- Flexible member of a shaft coupling in a wafer robot. It passes torque without play, and gives way to errors between a turret and a shaft that each have their own bearings.
- Two are used in series, 12.3 mm apart, with a rigid ring between them.
- Each is held by six M5 screws, class 10.9, tightened to 7 N m, on a 57 mm circle, 60° apart. Every second screw belongs to the driving side, the others to the driven side. Washers, 10 mm across, clamp it from both faces.
- Torque: up to 68 N m, either way, when the arm is blocked.
- Errors to take up: 0.2 mm of offset, and 0.07 mm of growth along the axis with heat.
- Room: inside a 74 mm bore. Wires need 18 mm free in the middle.
- Room air.
- 300 a year, two for each robot.

The disc must be stiff round the axis, but soft in tilt and along the axis. Thin straight links between the screws do both.

- **301 spring-hard strip, 0.3 mm, laser-cut.** Electropolishing rounds the cut edges, where fatigue cracks would start.
- **Six straight links, 11 mm wide.** Pulled in line, a link barely stretches. If only the three pulling links carry, each takes 68 / (3 x 0.0247) = 918 N. Beside a hole, 5.7 x 0.3 mm remains: 537 MPa, which spring-hard 301 bears.
- **Free length.** The washers leave 18.5 mm of each link to bend.
- **Offset as tilt.** With two discs 12.3 mm apart, 0.2 mm of offset tilts the ring between them by 0.2 / 12.3, about 0.9°. A single disc couldn't take offset at all.
- **5.3 mm holes.** The screws only clamp; friction under the washers carries the torque, so the holes' play doesn't matter.
- **68 mm across, open in the middle.** It clears the 74 mm bore, and the opening, 38 mm across flats, passes the wires.

CAD program (OpenSCAD, mm):

```openscad
// Inner disc.

$fn = 96;

coupling_pcd = 57;  // circle of the six screws
disc_t = 0.3;
disc_link_w = 11;
disc_fillet = 3;
disc_washer = [10, 5.3, 1];  // ISO 7089 M5, on both sides of a disc

eps = 0.1;

// Centre lines of the links, with a corner at each screw
module link_hexagon() {
    circle(d = coupling_pcd, $fn = 6);
}

module links() {
    difference() {
        offset(r = disc_link_w / 2)
            link_hexagon();
        offset(r = disc_fillet)
            offset(delta = -disc_link_w / 2 - disc_fillet)
                link_hexagon();
    }
}

difference() {
    linear_extrude(height = disc_t)
        links();
    for (i = [0 : 5])
        rotate([0, 0, i * 60])
            translate([coupling_pcd / 2, 0, -eps])
                cylinder(d = disc_washer[1], h = disc_t + 2 * eps);
}
```
